Design a threaded anchor for a float of rigid foam that crushes at 6 MPa. M6 screws go into it, 12 to 14.5 mm deep measured from the foam's surface, and are taken out again for service. Three anchors hold the guard over a transducer. There the foam ends 9.8 mm from the screw's axis, at the transducer's socket. Two more sit in open side faces.

The hole in the foam will be drilled to suit your part, and resin is available. Worst case: the vehicle runs its guard against a structure at full thrust, 280 N at 116 mm above the foam, and one anchor sees a pull of about 300 N. Seawater to 400 m. Fifty a year.

Foam can't hold a thread, so the pull has to be spread over a bonded surface. A sleeve 10 mm across and 16 mm long in a 10.2 mm hole loads the foam by 300 / (π × 10.2 × 16) = 0.6 MPa in shear, a tenth of its crushing strength. The length also keeps the deepest screw, at 14.5 mm, inside the metal.

At 10 mm across, 4.7 mm of foam is left beside the transducer's socket. Two grooves, 2 mm wide and 0.6 mm deep, fill with resin, so that the anchor is keyed against the pull and doesn't rely on adhesion alone there. Under them 1.4 mm of wall remains outside the thread.

The grooves run round it and don't key it against turning. Every screw that is driven or loosened twists it, and a plain round anchor would have only adhesion to hold it. So two opposite flats are milled along its whole length, 8.9 mm across. They fill with resin too, and leave 1.45 mm of wall, a little more than the grooves do.

It is turned from 316 bar, tapped right through and parted off. The inner end has a 0.5 mm chamfer to enter the hole. The thread is open at that end, so a greased M6 screw is run through to it before bonding and stays there until the resin has set. Otherwise resin would fill the thread.

The model, in CadQuery:

```python
"""Insert."""

import cadquery as cq

LEAD_IN = 0.5
INSERT_D, INSERT_L, INSERT_FLATS = 10, 16, 8.9

r = INSERT_D / 2
piece = (
    cq.Workplane("XY")
    .circle(r)
    .extrude(-INSERT_L)
    .faces("<Z")
    .chamfer(LEAD_IN)
    .faces(">Z")
    .workplane()
    .hole(6)
)
for k in (1, 2):  # keys for the resin
    groove = cq.Workplane("XY", origin=(0, 0, -5 * k - 2)).circle(r + 1).circle(r - 0.6).extrude(2)
    piece = piece.cut(groove)
piece = piece.intersect(cq.Workplane("XY").box(2 * INSERT_D, INSERT_FLATS, 3 * INSERT_L))  # two flats key it against turning

result = piece
```
